The final gear of a micro servo turns the output shaft through ±90° with up to 0.06 N m, driven at 21:8 by an 8-tooth steel pinion (module 0.3, shift +0.35) 4.35 mm away. Heights are from the gear's lower face: the pinion covers −0.5 to 1.8 mm, a ball bearing's inner ring (3.7 mm outside) rests at 2.25 while its outer ring must stay free, and a fixed wall lies 0.2 below. It sits on a 2.48 mm shaft seat with one flat 0.99 mm from the axis and carries a 0.8 × 3 mm steel stop pin, 1.95 mm out on the flat's side and reaching 1.6 below the face, which takes 31 N at the end stops; 200,000 a year, as light as the load allows.

Nineteen newtons over 1.8 mm of module 0.3 teeth comes to roughly 120 MPa at the root, which 7075-T6 carries at about a third of steel's mass. The flanks are past their elastic limit at full torque: the steel pinion presses on them with about 850 MPa at the pitch line and 1080 low on its own teeth, where one pair carries the whole load, and 7075-T6 starts to yield under the surface at about 900. Running, at a third of the torque, makes it 620 at most. Their wear is still to be proved by an endurance test, with repeated stalls at full torque; if the flanks fail it, the gear must be of hardened steel, about 0.2 g heavier. The gear is turned from bar, broached for its seat, and hobbed on that bore so that the teeth run true to it.

The stop pin decides the layout. Its hole, 0.82 mm wide and 1.4 deep, lies between bore and teeth. With the bore's flat turned toward it, 0.54 mm of metal remains; a full round bore would leave 0.29. The flat also fixes where the stops fall relative to the shaft.

A 3.7 mm boss rises from the teeth to 2.25 mm and touches only the bearing's inner ring. The bore is 0.02 mm larger than the seat, to be filled with retaining compound. The stop pin has the same play in its hole and is bonded in the same way.

The model, in CadQuery:

```python
"""Output gear."""

import math
import cadquery as cq

WALL = 0.6
STACK_PLAY = 0.2  # along Z, for what lies between two mouldings
LEAD_IN = 0.15
TOWER_Z = 23.85
OUTPUT_GEAR = (0.3, 21, -0.35)
PRESSURE_ANGLE = 20
OUTPUT_BACKLASH = 0.02
END_PLAY = STACK_PLAY / 2  # over each gear, each pin and the output's bearing
BEARING_W = 2
INNER_RING_D = 3.7
BEARING_SEAT_Z = TOWER_Z - WALL - BEARING_W
BEARING_Z = BEARING_SEAT_Z - END_PLAY
OUTPUT_GEAR_Z, OUTPUT_GEAR_W = 18.9, 1.8
OUTPUT_BORE_D = 2.5
OUTPUT_FLAT = 1
STOP_PIN_R = 1.95
STOP_PIN_SUNK = 1.4
STOP_PIN_HOLE_D = 0.82


def tip_d(gear):
    module, teeth, shift = gear
    return module * (teeth + 2 + 2 * shift)


def root_d(gear):
    module, teeth, shift = gear
    return module * (teeth - 2.5 + 2 * shift)


def polar(radius, degrees):
    return radius * math.cos(math.radians(degrees)), radius * math.sin(math.radians(degrees))


def teeth_plan(gear, backlash=0):
    """An involute spur gear's outline, with a tooth on +X."""
    module, teeth, shift = gear
    alpha = math.radians(PRESSURE_ANGLE)
    base_r, root_r, tip_r = module * teeth / 2 * math.cos(alpha), root_d(gear) / 2, tip_d(gear) / 2
    on_pitch = (math.pi / 2 + 2 * shift * math.tan(alpha) - backlash / module) / teeth

    def half(radius):
        roll = math.acos(min(base_r / radius, 1))
        return math.degrees(on_pitch + math.tan(alpha) - alpha - math.tan(roll) + roll)

    radii, pitch = [root_r, (root_r + tip_r) / 2, tip_r], 360 / teeth
    plan = cq.Workplane("XY").moveTo(*polar(root_r, -half(root_r)))
    for k in range(teeth):
        middle = k * pitch
        rising = [polar(r, middle - half(r)) for r in radii]
        falling = [polar(r, middle + half(r)) for r in reversed(radii)]
        plan = (
            plan.threePointArc(rising[1], rising[2])
            .threePointArc(polar(tip_r, middle), falling[0])
            .threePointArc(falling[1], falling[2])
            .threePointArc(polar(root_r, middle + pitch / 2), polar(root_r, middle + pitch - half(root_r)))
        )
    return plan.close()


def funnel(x, z, d, size, way):
    """A lead-in to cut at the mouth of a round hole that runs up (1) or down (-1) from there."""
    return cq.Workplane(
        obj=cq.Solid.makeCone(d / 2 + size, d / 2 - size, 2 * size, cq.Vector(x, 0, z), cq.Vector(0, 0, way))
    )


def d_plan(d, flat):
    """A round with one flat, which faces +X at this distance from the axis."""
    y = math.sqrt((d / 2) ** 2 - flat**2)
    return cq.Workplane("XY").moveTo(flat, -y).lineTo(flat, y).threePointArc((-d / 2, 0), (flat, -y)).close()


length = BEARING_Z - OUTPUT_GEAR_Z
result = (
    teeth_plan(OUTPUT_GEAR, OUTPUT_BACKLASH)
    .extrude(OUTPUT_GEAR_W)
    .union(cq.Workplane("XY").circle(INNER_RING_D / 2).extrude(length))
    .cut(d_plan(OUTPUT_BORE_D, OUTPUT_FLAT).extrude(length))
    .cut(funnel(0, length, 2 * OUTPUT_FLAT, OUTPUT_BORE_D / 2 - OUTPUT_FLAT + LEAD_IN, -1))
    .cut(cq.Workplane("XY").center(STOP_PIN_R, 0).circle(STOP_PIN_HOLE_D / 2).extrude(STOP_PIN_SUNK))
)
```
